Two wafers are polished at once on a self-adhesive 300 mm pad, and this part carries the pad, turns at up to 241 rpm and is lifted off by hand every day, so it may weigh 10 kg at most. It rests on a drive disc with a ground seat 178 mm across; from that seat a central boss of 63.8 mm rises 8 mm, and three 8 mm pins on a 140 mm circle rise 4 mm, which the user finds by turning the part on them until it drops. Each of the two stations presses down with up to 59 N, the face under the pad must run within 10 µm, silica slurry at pH 10 wets everything, and the yearly need is 120.

A stiff, flat face within a 10 kg lift is the task. In 304 stainless, which withstands the slurry, a disc of 300 × 15 mm, less the recess under it, weighs 8.1 kg; at 20 mm it would be 10.9 kg. It is turned from a sawn slug and stress relieved, then both faces are ground and the top is lapped.

The underside has a 64 mm recess, 9 mm deep, so the boss centres the plate with 0.1 mm of play all round and never touches the recess's floor. Inside 152 mm the underside is relieved by 0.3 mm. While the user turns the plate to find the pins, they slide on this relieved part and cannot scratch the ground ring that sits on the disc.

The three pin holes are 8.2 mm wide, countersunk to help the pins in, and deep enough that the plate rests on its seat alone. The top has three shallow ring grooves, 0.3 mm deep.

CAD program (FreeCAD, mm):

```python
"""Plate."""

import FreeCAD as App
import Part
from FreeCAD import Vector

PLATE_D = 300
PLATE_TOP = 273
PLATE_LOW = 258
PLATE_GROOVES, PLATE_GROOVE_R, PLATE_GROOVE_DEEP = (45, 85, 125), 4, 0.3
DISC_BOSS_D = 64
DISC_BOSS_H = 8
DRIVE_PIN_R = 70
PIN_SOCKET = (8.2, 6)
PIN_MOUTH = 9.5
PLATE_RELIEF = (152, 0.3)  # under the plate: diameter and depth
UP = Vector(0, 0, 1)


def turned(*points):
    """A round piece about the Z axis, from its half section: (radius, height)."""
    corners = [Vector(r, 0, z) for r, z in points]
    half = Part.Face(Part.makePolygon(corners + corners[:1]))
    return half.revolve(Vector(0, 0, 0), UP, 360)


def drilled(d, depth, mouth):
    """A blind hole, up from z = 0, with a 90 degree mouth, that ends in the drill's point."""
    return turned((0, 0), (mouth / 2, 0), (d / 2, (mouth - d) / 2), (d / 2, depth), (0, depth + 0.3 * d))


r, height, recess, (relief_d, relief) = PLATE_D / 2, PLATE_TOP - PLATE_LOW, DISC_BOSS_D / 2, PLATE_RELIEF
# the pins slide on its relieved middle, never on the ground face
plate = turned((0, DISC_BOSS_H + 1), (recess, DISC_BOSS_H + 1), (recess, 1), (recess + 1 - relief, relief), (relief_d / 2, relief), (relief_d / 2 + 1, 0),
               (r - 0.5, 0), (r, 0.5), (r, height - 0.5), (r - 0.5, height), (0, height))

for radius in PLATE_GROOVES:
    plate = plate.cut(Part.makeTorus(radius, PLATE_GROOVE_R, Vector(0, 0, height - PLATE_GROOVE_DEEP + PLATE_GROOVE_R)))

socket = drilled(*PIN_SOCKET, PIN_MOUTH)
for angle in (0, 120, 240):
    place = App.Rotation(UP, angle).multVec(Vector(DRIVE_PIN_R, 0, relief))
    plate = plate.cut(socket.translated(place))

result = plate
Part.show(result)
```
